To keep a sliding magnet pack from turning more than 0.5 degrees, a gripper has one pad on each side of it, 1600 a year. From the pack's axis, the pad sits in a round-ended seat 31 mm long and 7 mm wide, centred at x 14.5, from z 12.8 up to a cover at z 24.3; the seat breaks into the pack's pocket, whose wall is at x 12.6. The pack's ground steel edges lie at x 12.25 and slide 12 mm along z, greased, from -20 to +80 °C, and their centre may be off the seat's by 0.09 mm.

Steel edges slide here with little load and only grease, so I choose acetal, milled from bar. The pad copies the seat's round ends at 30.8 mm long. The seat's opening into the pocket is 29.9 mm long, so the pad cannot fall inward.

Its running face lies at x 12.37, which gives 0.12 mm of play and stands 0.23 mm clear of the pocket's wall. Over the face's 29.4 mm length this play lets the pack turn 0.47 degrees. It also covers the 0.09 mm offset and the heat: over 60 degrees the 5.6 mm thick pad grows 0.04 mm, and after the housing's own growth about 0.02 mm of play is lost.

In the cold the acetal pad misses the 0.5 degrees. At -20 °C, 40 degrees down, the play grows by 0.014 mm to 0.134 mm, and the pack can turn 0.52 degrees. The bar must change to PET, which also slides well on greased steel and shrinks little over half as much: the play then grows by only 0.003 mm, and the pack turns 0.48 degrees. In the heat PET takes less play than acetal, and the shape stays.

The height is 11.4 mm, 0.1 mm under the cover. Chamfers of 0.5 mm at top and bottom lead the plates in.

CAD program (CadQuery, mm):

```python
"""Guide pad. Its origin is the centre of the seat's floor, at x 14.5 and z 12.8 in the gripper, with the running face toward -x."""

import cadquery as cq

BODY_Z = 24.3
POLE_L = 24.5
GUIDE_PLAY = 0.12
GUIDE_W = POLE_L + 2 * GUIDE_PLAY
PAD_SEAT_L, PAD_SEAT_W, PAD_SEAT_X, PAD_Z = 31, 7, 14.5, 12.8
PAD_L, PAD_H, PAD_EDGE = PAD_SEAT_L - 0.2, BODY_Z - PAD_Z - 0.1, 0.5

pad = (
    cq.Workplane("XY")
    .slot2D(PAD_L, PAD_SEAT_W, 90)
    .extrude(PAD_H)
    .cut(cq.Workplane("XY").moveTo(-PAD_SEAT_X, 0).rect(GUIDE_W, PAD_L).extrude(PAD_H))
    .faces("<Z or >Z")
    .edges()
    .chamfer(PAD_EDGE)
)

result = pad
```
